Each reader doses reagent with two small roller pumps, which makes 400 of these wheels a year. The wheel sits on the motor's shaft and carries three rollers round, which squeeze a silicone tube to 1.3 mm against a fixed track.

Datum: shaft axis, at the foot of the pump housing; z up, mm. The shaft is 5 across, with a flat 2 from its centre from z 5 to 20. The rollers are 9 across, evenly spaced 9.5 from the axis, with their lower faces at z 12. They turn on shoulder screws with M3 threads 7 long.

The wheel has a round well of 15.3 radius, above a collar that ends at z 4.5. The only way in for a key, once it is fitted, is a channel 7 wide on one side, from z 2 to 12. The motor can give 260 N mm. A split tube wets everything with reagent.

Any wobble of the wheel changes the 1.3 mm squeeze, so the bore has to be true to the roller positions. I turn the wheel from 6061-T6 aluminium, ream the bore to 5.05 mm for the 5 mm shaft, and anodise it.

It is 29 mm across, which leaves 0.8 mm to the wall of the well and 3.5 mm of metal outside each roller's thread. The height of 7 mm gives the shoulder screws their full thread and ends 0.5 mm above the collar. If one roller jams, the motor pushes it sideways with 260 / 9.5 = 27 N. Threads in aluminium hold the screw upright against that.

An M3 set screw bears on the shaft's flat. It enters from the side at half height, where a key reaches it through the channel, and midway between two rollers, clear of their threads. The first 5 mm of its hole is opened to 3.4 mm, so the screw starts turning in thread only further in.

CAD program (build123d, mm):

```python
"""Pump wheel, drawn with its foot at z 0; in the pump that foot is at z 5."""

from build123d import *

ROLLER_AT = 9.5
ROTOR_Z = 5
ROTOR_H = 7
ROTOR_D = 29
ROTOR_BORE = 5.05
HIGH = (Align.CENTER, Align.CENTER, Align.MAX)
CUT = Mode.SUBTRACT
X = Vector(1, 0, 0)


def facing(x, y, z, way, across=None):
    return Plane(origin=(x, y, z), x_dir=across, z_dir=way).location


def bore(d, depth):
    Cylinder(d / 2, depth, align=HIGH, mode=CUT)


def turned(*outline):
    with BuildPart() as piece:
        with BuildSketch(Plane.XZ):
            Polygon(*outline, align=None)
        revolve(axis=Axis.Z)
    return piece.part


def sleeve(outer, inner, length):
    return turned((inner / 2, 0), (outer / 2, 0), (outer / 2, length), (inner / 2, length))


ROLLERS = [Rot(0, 0, turn) * Pos(ROLLER_AT, 0, ROTOR_Z + ROTOR_H) for turn in (0, 120, 240)]

with BuildPart() as wheel:
    add(sleeve(ROTOR_D, ROTOR_BORE, ROTOR_H))
    with Locations(*[Pos(0, 0, -ROTOR_Z) * place for place in ROLLERS]):
        bore(3, ROTOR_H)
    with Locations(facing(-ROTOR_D / 2, 0, ROTOR_H / 2, -X)):
        bore(3.4, 5)
        bore(3, ROTOR_D / 2)

result = wheel.part
```
